At the tip of a robot's climbing flipper, a toothed rubber belt turns back round an idler, which is the piece wanted here. The belt has a T10 profile, is 56 mm wide, and has a guide rib 5 mm wide and 4 mm high along its middle; the flipper's length is set for 24 teeth at this end. The idler runs on two 10 × 26 × 8 mm ball bearings, which an axle collar keeps 8 mm apart, between two plastic slides, 5 mm thick, which line the flipper's side plates and whose faces are 26 mm apart. The tip may press on a stair's edge with 260 N, and takes knocks when the robot drops. It turns at up to 125 rpm in wet grit. Eight are needed a year, and they should be light, since they sit at the end of an arm.

Twenty-four T10 teeth give a pitch diameter of 76.4 mm and an outside of 74.4 mm. I make the wheel of acetal: it is light, doesn't rust, and its teeth can be milled with a simple cutter.

The wheel is 24 mm wide, which leaves 1 mm to each slide and puts the bearings flush with its faces. They press into seats 0.04 mm under size, against an 8 mm shoulder of 22 mm bore that matches the axle's collar.

A groove 6 mm wide and 4.5 mm deep takes the guide rib and keeps the belt on under side load. Its floor is rounded to 1.5 mm, since a sharp corner there would start cracks. The teeth are milled from both faces as far as the groove.

Eight 12 mm holes on a 46 mm circle save weight. They leave 4 mm to the bearing seats and 3.7 mm under the groove.

CAD program (build123d, mm):

```python
"""Tip wheel."""

import math
from build123d import *

SEAT_GRIP = 0.02
LEAD_IN = 0.4
BELT_PITCH = 10  # T10
WHEEL_TEETH, TIP_TEETH = 48, 24
WHEEL_R, TIP_R = (teeth * BELT_PITCH / (2 * math.pi) for teeth in (WHEEL_TEETH, TIP_TEETH))
BELT_LAND = 1
WHEEL_GAP_HALF, WHEEL_GAP_DEPTH = (2, 3), 2.7  # T10 gap at floor and rim
GROOVE_W = 6
GROOVE_DEPTH = 4.5
GROOVE_R = 1.5
WHEEL_W = 30
TIP_W = 24
TIP_BEARING = (10, 26, 8)
TIP_BORE = 22
TIP_HOLE, TIP_HOLE_PCD = 12, 46  # eight holes lighten the tip wheel


def polar(radius, angle, about=(0, 0)):
    return about[0] + radius * math.cos(math.radians(angle)), about[1] + radius * math.sin(math.radians(angle))


def circle_of(pcd, count, start=0, about=(0, 0)):
    return [polar(pcd / 2, start + k * 360 / count, about) for k in range(count)]


def top(points, z):
    """Mouths of holes in a face that looks up."""
    return [Location((x, y, z)) for x, y in points]


def drill(d, mouths, depth):
    with Locations(*mouths):
        Hole(d / 2, depth)


def turned(*corners, rounds=()):
    """Revolves a half section about z. A corner is (diameter, z), or (diameter, z, chamfer); rounds are (diameter, radius) for the corners on that diameter."""
    points = []
    for k, corner in enumerate(corners):
        here = Vector(corner[0] / 2, corner[1])
        sides = [Vector(c[0] / 2, c[1]) - here for c in (corners[k - 1], corners[(k + 1) % len(corners)])]
        points += [here + side.normalized() * corner[2] for side in sides] if len(corner) > 2 else [here]
    with BuildSketch(Plane.XZ) as half:
        with BuildLine():
            Polyline(*points, close=True)
        make_face()
        for d, radius in rounds:
            fillet([v for v in half.vertices() if abs(v.X - d / 2) < 0.01], radius)
    revolve(half.sketch, Axis.Z)


def outline(*points):
    """A closed polygon in the sketch at hand, whichever way round it is given."""
    twice_area = sum(a[0] * b[1] - b[0] * a[1] for a, b in zip(points, points[1:] + points[:1]))
    return Face(Wire.make_polygon([(x, y, 0) for x, y in (points if twice_area > 0 else points[::-1])]))


def groove_d(pitch_r):
    return 2 * (pitch_r - BELT_LAND - GROOVE_DEPTH)


def rim(pitch_r, start, width):
    """Corners of a wheel's rim with its guide groove, from the lower face to the upper."""
    d, floor, low, high = 2 * (pitch_r - BELT_LAND), groove_d(pitch_r), start + (width - GROOVE_W) / 2, start + (width + GROOVE_W) / 2
    return (d, start), (d, low), (floor, low), (floor, high), (d, high), (d, start + width)


def tooth_gaps(pitch_r, teeth):
    r, (floor, mouth) = pitch_r - BELT_LAND, WHEEL_GAP_HALF
    lean = (mouth - floor) / WHEEL_GAP_DEPTH
    with BuildSketch() as gaps:
        with PolarLocations(0, teeth):
            add(outline((r - WHEEL_GAP_DEPTH, -floor), (r + 1, -mouth - lean), (r + 1, mouth + lean), (r - WHEEL_GAP_DEPTH, floor)))
    extrude(gaps.sketch, amount=WHEEL_W + 2, mode=Mode.SUBTRACT)


seat, width = TIP_BEARING[1] - 2 * SEAT_GRIP, TIP_BEARING[2]
with BuildPart() as wheel:
    turned((seat, 0, LEAD_IN), *rim(TIP_R, 0, TIP_W), (seat, TIP_W, LEAD_IN), (seat, TIP_W - width), (TIP_BORE, TIP_W - width), (TIP_BORE, width), (seat, width),
           rounds=[(groove_d(TIP_R), GROOVE_R)])
    tooth_gaps(TIP_R, TIP_TEETH)
    drill(TIP_HOLE, top(circle_of(TIP_HOLE_PCD, 8, 22.5), TIP_W), TIP_W)

result = wheel.part
```
